A wheel gearmotor of 4.7 kg hangs inside a robot's hull from this piece, which is itself held by four spacers, 19 mm thick with M8 threads, at (±36, −60) and (±36, 48) mm from the motor's axis. The motor has a 39.8 mm pilot, 4 mm high, and four M6 threads, 14 mm deep, on a 70 mm circle at 45°. Its shaft passes through toward two chains, and at worst one of them pulls level with 3 kN, 32 mm in front of the motor's face; the nearer one runs across two of the motor's screws, with its edge 9.5 mm from that face; 20 pieces a year, in a closed but dusty hull.

Everything mates on two parallel faces, so a flat plate does the job. I laser-cut it from 4.76 mm S235 and zinc it; no bend or weld is needed.

The chain's pull decides the thickness. 3 kN at 30 mm from the plate's middle is 89 N·m. At worst half of it, 45 N·m, bends the plate on either side, between the motor's screws and the spacers. Over its 132 mm height, less two holes, that is about 100 MPa, well under the steel's yield.

The outline is 96 × 132 mm, 12 mm beyond the spacers' screws all round, with 8 mm corners. The middle hole is 40.1 mm and centres the motor by its pilot. Holes of 6.6 and 9 mm clear the M6 and M8 screws. An M6x16 screw then reaches 11 mm into the motor. It needs a button head, 3.3 mm high, which stays 1.4 mm clear of the nearer chain; a cap head, 6 mm high, would strike it.

The part in CadQuery (millimetres):

```python
"""Motor bracket. The origin lies on the motor's axis, in its face; z points along the shaft, and y up."""

import cadquery as cq

CLEAR = {3: 3.4, 4: 4.5, 5: 5.5, 6: 6.6, 8: 9, 10: 11}
GEARMOTOR_PILOT = 40
GEARMOTOR_SCREWS = dict(radius=70 / 2, startAngle=45, angle=360, count=4)
BRACKET_T = 4.76
BRACKET_EDGE = 12
BRACKET_SCREWS = [(x, y) for x in (-36, 36) for y in (-60, 48)]

low, high = BRACKET_SCREWS[0], BRACKET_SCREWS[-1]
bracket = (
    cq.Workplane("XY")
    .moveTo((low[0] + high[0]) / 2, (low[1] + high[1]) / 2)
    .rect(high[0] - low[0] + 2 * BRACKET_EDGE, high[1] - low[1] + 2 * BRACKET_EDGE)
    .extrude(BRACKET_T)
    .edges("|Z")
    .fillet(8)
    .faces(">Z")
    .workplane(origin=(0, 0, 0))
    .hole(GEARMOTOR_PILOT + 0.1)
    .polarArray(**GEARMOTOR_SCREWS)
    .hole(CLEAR[6])
    .pushPoints(BRACKET_SCREWS)
    .hole(CLEAR[8])
)

result = bracket
```
